Two AA cells lie head to tail in a plastic holder. At one end a single piece must join the plus pole of one to the minus pole of the other.

Take the holder's underside as datum. The cell axes are 8.15 mm up and 15.6 mm apart. The piece slides down from above into two facing grooves, 24.4 mm apart at the bottom and slightly wider above, until it rests on the floor at 1 mm. The wall behind is 13 mm high. Guides in front of the piece end 1.5 mm from that wall, and the shortest plus pip stands out only 1 mm, so the contact has to come forward to meet it.

At the minus pole a coil spring, 5 mm outside and 4.2 inside, is soldered on and must be centred on the cell. The springs press with up to 3.7 N. The current is 0.5 A, with 1.3 A at the start. Nobody should be able to shake the piece out. 50,000 a year.

A flat plate at the wall would lie 1.2 mm behind the guides' face, and a 1 mm pip would never touch it. So the plate gets an embossed stud 0.8 mm high. With 0.3 mm of sheet its top stands 1.1 mm from the wall, 0.4 mm behind the guides, and the shortest pip reaches it.

The same 4 mm stud at the other cell fits inside the spring and centres it for soldering. Both studs are therefore alike.

I stamp the plate from 0.3 mm DC01 steel and nickel-plate it, so that it solders and does not rust. Steel conducts less well than brass, but over 15.6 mm at half an ampere that does not matter, and it is cheaper.

The plate is 24.6 mm wide and 11 mm high, a light squeeze in the grooves. A small barb on each edge, 0.25 mm proud, points so that it slides down easily and bites when pulled up.

CAD program (CadQuery, mm):

```python
"""Bridge contact. Joins the cells in series. Origin: on its back, between the studs; +y is up."""

import cadquery as cq

CELL_D = 14.3
CELL_Y = 7.8
HOLDER_FLOOR = 1
CELL_Z = HOLDER_FLOOR + CELL_D / 2
CONTACT_T = 0.3
CONTACT_W = 9
CONTACT_TOP = 12
BARB_H = 0.25
BARB_L = 1.5
BARB_Z = 4
BRIDGE_W = 2 * CELL_Y + CONTACT_W
STUD_D, STUD_H = 4, 0.8  # its top lies 0.4 behind the guides, well within the shortest IEC R6 pip of 1


def stud():
    """The emboss of a contact, on a sheet that lies on z = 0: what it adds, and the hollow under it."""
    hollow = cq.Workplane(obj=cq.Solid.makeCone(STUD_D / 2, STUD_D / 2 - STUD_H, STUD_H))
    boss = hollow.translate((0, 0, CONTACT_T))
    return boss, hollow


def barb(width, way):
    """The corners of the barb on a contact's edge; way is 1 if the contact is pushed up into its groove, -1 if down."""
    x, y = width / 2, BARB_Z - CELL_Z
    return (x, y), (x + BARB_H, y), (x, y + way * BARB_L)


boss, hollow = stud()
side_barb = cq.Workplane("XY").polyline(barb(BRIDGE_W, -1)[::-1]).close().extrude(CONTACT_T)
bridge = (
    cq.Workplane("XY", origin=(0, (CONTACT_TOP + HOLDER_FLOOR) / 2 - CELL_Z, 0))
    .rect(BRIDGE_W, CONTACT_TOP - HOLDER_FLOOR)
    .extrude(CONTACT_T)
    .edges("|Z")
    .fillet(1)
    .union(side_barb)
    .union(side_barb.mirror("YZ"))
)
for x in (-CELL_Y, CELL_Y):
    bridge = bridge.union(boss.translate((x, 0, 0))).cut(hollow.translate((x, 0, 0)))

result = bridge
```
